Through the middle of a robot joint runs a tube that turns with the output. It protects three cores of 2.2 mm, laid side by side, and tells the encoder at the back where the output stands.

All positions are from the tube's front end. That end is held in an aluminium flange, in a socket of 11.19 mm, 6 mm deep. From there to the back it passes through a motor shaft with a 12.5 mm bore, turning at up to 2,700 rpm. A small ball bearing with a 10 mm bore, from 126.6 to 130.6 mm, centres it in that shaft. A magnetic encoder disc with a 10 mm bore sits from 135 to 142 mm, held by a set screw.

It carries no load but its own drag. The cores must not chafe. 40 a year.

Socket and shaft bore leave room for drawn tube of 11.112 mm: 0.04 mm of glue gap per side in front, and 0.7 mm to the spinning shaft. Drawn tube may come 0.1 mm over size, though, and at 11.21 mm it wouldn't enter the socket; the front 6 mm of such a length is eased with emery to 11.15 mm or less. A 1.5 mm wall leaves an 8.1 mm bore for the cores, which need 6.7 mm side by side.

Stainless 304 is stiff enough to stay clear of the shaft over this length, doesn't rust in a joint that may gather damp, and is nearly non-magnetic, so it hardly disturbs the encoder's field.

The tube is sawn to 142 mm, flush with the back of the encoder's hub. Only the rear 16.4 mm is turned, to 9.98 mm, so that bearing and disc slide on from behind. The step ends 1 mm ahead of the bearing, so that it can't rub there. Where it is turned, 0.93 mm of wall remains, enough for a set screw that only holds a disc. A small chamfer leads the parts on, and tumbling takes the burrs off both mouths. That isn't enough at the rear: there the cores bend away to a circuit board that stands still while the tube turns, and a square inner edge would chafe them. It is rounded to 0.4 mm in the lathe, which leaves 0.23 mm of the 0.93 mm wall flat beside the 0.3 mm chamfer.

The part in build123d (millimetres):

```python
"""Cable tube 32."""

import math
from dataclasses import dataclass
from functools import cache
from build123d import *

tight = 0.02  # here the play of bearing and disc on the tube
bearings = {6204: (20, 47, 14, 28.6), 6206: (30, 62, 16, 40), 6700: (10, 15, 4, 11.7), 6803: (17, 26, 5, 19.9), 6804: (20, 32, 7, 23.8), 6805: (25, 37, 7, 28.8)}  # bore, outside, width, over the inner ring
board_t = 1.6


@dataclass(frozen=True, eq=False)
class Driver:
    """A joint's circuit board, seen from the cap."""

    name: str
    d: float
    flat: float  # the leads pass here
    screws: tuple
    sockets: dict  # x, y and the way that each faces. The bus comes along the motor case and through the cable tube
    upright: bool  # its plugs stand on it, or lie flat
    core_d: float  # the bus cores that its plugs take


@dataclass(frozen=True)
class Joint:
    """One size of joint cartridge. z runs toward the output, and is 0 at the end of the housing."""

    size: int
    ratio: int
    gear_d: float  # strain wave unit, and the housing's seat
    gear_l: float
    gear_m: float
    gear_circle: float
    gear_screw_l: float
    out_d: float  # its output flange
    out_m: float
    out_circle: float
    out_screw_l: float
    cam_l: float
    spigot_d: float  # the next link's socket
    spigot_l: float
    cup_d: float
    rim_m: float  # radial screws
    rim_z: float
    shield_t: float
    seal: tuple  # on the rotor shaft: outside, width
    flange_t: float
    case_d: float
    back_t: float
    stator_d: float
    stator_l: float
    rotor_d: float
    rotor_bore: float
    bearing: int
    brake_d: float
    brake_l: float
    brake_circle: float
    brake_screw_l: float
    shoulder_d: float
    lead_d: float  # the motor's three leads
    driver: Driver

    journal = property(lambda j: bearings[j.bearing][0])
    race_d = property(lambda j: bearings[j.bearing][1])
    race_w = property(lambda j: bearings[j.bearing][2])
    lead_hole = property(lambda j: round(3 * j.lead_d + 3.3))
    lead_depth = property(lambda j: (j.case_d - j.stator_d) / 2 + 2.5)
    lead_way = property(lambda j: around(j.case_d, j.floor + lead_room / 2, [lead_angle])[0])
    passing_r = property(lambda j: j.case_d / 2 + 1.5)  # where leads go by the brake
    gear_pilot = property(lambda j: j.out_d + 4)
    cam_back = property(lambda j: j.gear_back + gear_pilot_l + 1)
    brake_seat = property(lambda j: max(j.journal - 1, tail_d))
    gear_front = property(lambda j: -lip_w - 1 - j.gear_m)
    gear_back = property(lambda j: j.gear_front - j.gear_l)
    case_front = property(lambda j: j.gear_back - j.shield_t)
    seat = property(lambda j: j.case_front - j.flange_t)
    case_screw_z = property(lambda j: j.case_front - j.flange_t / 2 - 0.5)
    front_race = property(lambda j: j.gear_back - race_lip - j.race_w)
    stator_front = property(lambda j: j.seat + 2)
    stator_back = property(lambda j: j.stator_front - j.stator_l)
    floor = property(lambda j: j.stator_back - lead_room)
    case_back = property(lambda j: j.floor - j.back_t)
    brake_back = property(lambda j: j.case_back - j.brake_l)
    board_z = property(lambda j: j.brake_back - standoff_l)
    shaft_end = property(lambda j: j.board_z + disc_gap)
    tube_end = property(lambda j: j.board_z - board_t - disc_gap - output_hub[1])


power_driver = Driver("Driver board", 76, 30, ((23, 0), (-24, 21), (-24, -21)), {
    "motor": (2, 23.2, 0), "case": (2, -22.4, 0), "tube": (-22.4, 11, -90), "case signal": (19.5, -9, 0), "tube signal": (-7, -22, 180), "brake": (24, 9, 0)}, False, 2.2)
large = Joint(32, 160, 112, 37.5, 5, 102, 50, 80, 6, 58, 16, 12, 100, 20, 76, 6, 11, 4, (32, 4), 15, 92, 10, 85, 27, 52, 28, 6805, 83, 17, 70, 20, 100, 2.2, power_driver)
lip_w = 6
output_z = -6.5
output_pilot = (20, 2)
race_lip = 2.5
gear_pilot_l = 2
lead_room = 4
tail_d = 16.8
tube_od = 11.112
tube_t = 1.5
tube_seat = 6
tube_mouth_r = 0.4  # the cores bend away over the rear mouth's inner edge, and rub there as the tube turns
disc_gap = 1.4
output_hub = (18, 7)
standoff_l = 10
X, Y, Z = Vector(1, 0, 0), Vector(0, 1, 0), Vector(0, 0, 1)


def sin(degrees):
    return math.sin(math.radians(degrees))


def cos(degrees):
    return math.cos(math.radians(degrees))


def spot(x, y, z, out=Z, along=None):
    """A place on a face: its z looks out of the face."""
    return Plane((x, y, z), x_dir=along or (X if abs(out.X) < 0.5 else Y - out * out.Y), z_dir=out).location


def around(d, z, angles):
    return [spot(d / 2 * cos(a), d / 2 * sin(a), z, Vector(cos(a), sin(a), 0), Z) for a in angles]


def turned(*profile, mode=Mode.ADD, at=Location()):
    """Revolves corners (diameter, z) about z; a third number chamfers that corner."""
    points = []
    for before, here, after in zip(profile[-1:] + profile[:-1], profile, profile[1:] + profile[:1]):
        a, b, c = (Vector(p[0] / 2, p[1]) for p in (before, here, after))
        points += [b + (p - b).normalized() * here[2] for p in (a, c)] if len(here) > 2 else [b]
    face = Face(Wire.make_polygon([(p.X, 0, p.Y) for p in points]))
    revolve(at * face, Axis.Z.located(at), mode=mode)


lead_angle = -15
tube_top = output_z - output_pilot[1] + tube_seat
tail_bore, tail_race_d, tail_race_w = bearings[6700][:3]


@cache
def make_cable_tube(j):
    """Its rear end runs in the rotor shaft's tail bearing, and carries the output encoder. Here z = 0 is that rear end, and z runs toward the front."""
    bore, d, step, length = tube_od - 2 * tube_t, tail_bore - tight, j.shaft_end + tail_race_w + 1 - j.tube_end, tube_top - j.tube_end
    with BuildPart() as part:
        turned((bore, 0), (d, 0, 0.3), (d, step), (tube_od, step), (tube_od, length), (bore, length))
        fillet(part.edges().group_by(Axis.Z)[0].sort_by(SortBy.LENGTH)[0], tube_mouth_r)
    return part.part


result = make_cable_tube(large)
```
